Each wheel of a 3.5 t track vehicle runs in a flanged bearing housing. This wall of the welded chassis holds one housing.

Datum: wheel axis, and the wall's outer face.

- Chassis floor 105 below the axis, deck underside 173 above. Cross walls end 175 before and behind it.
- Housing: spigot 120 h6, flange 180, six M12 screws on a 150 circle, the first at 30 degrees.
- The wheel's middle plane lies 75 outside the outer face.
- Wheel load up to 22 kN.
- Both housings of an axle must stand in line and square once the chassis is welded.
- Damp, gritty floor.
- 80 a year.

Welding pulls a chassis out of true by more than a bearing housing can stand, so the seat is made last. The blank is plasma-cut from 20 mm S355 and welded in. A floor borer then bores both seats of an axle in line to 120.05 H8 and faces a 184 mm spot, 2 mm deep, for the 180 flange.

The rectangle, 350 × 278, fills the space between floor, deck and cross walls, so every edge can be welded. The spot face ends 13 mm above the lower edge.

The wheel pulls 77 mm outside the faced seat: 22 kN × 0.077 = 1.7 kN m. Tilting about the flange's edge, that puts about 4.3 kN on the most loaded M12, far below its preload. The 18 mm left behind the spot gives the threads their depth.

The part in CadQuery (millimetres):

```python
"""Axle plate. The origin lies on the wheel axis in the wall's inner face; y points up, z outward to the wheel, and the outer face is at z = 20."""

import cadquery as cq

PLATE = 20
THIN = 12
SPOT = 2

WHEEL_D = 330
BAY = 175
AXLE_Z = WHEEL_D / 2
FLOOR_T = 10
FLOOR_Z = 50
DECK_Z = 350
WEB_Z = (FLOOR_Z + FLOOR_T, DECK_Z - THIN)
HOUSING_SEAT = 120.05
HOUSING_SPOT = 184


def make_axle_plate():
    bottom, top = [z - AXLE_Z for z in WEB_Z]
    return (
        cq.Workplane("XY")
        .center(0, (bottom + top) / 2)
        .rect(2 * BAY, top - bottom)
        .extrude(PLATE)
        .copyWorkplane(cq.Workplane("XY", origin=(0, 0, PLATE)))
        .circle(HOUSING_SPOT / 2)
        .cutBlind(-SPOT)
        .copyWorkplane(cq.Workplane("XY", origin=(0, 0, PLATE)))
        .circle(HOUSING_SEAT / 2)
        .cutBlind(-PLATE)
        .copyWorkplane(cq.Workplane("XY", origin=(0, 0, PLATE)))
        .polarArray(150 / 2, 30, 360, 6)
        .circle(12 / 2)
        .cutBlind(-PLATE)
    )


result = make_axle_plate()
```
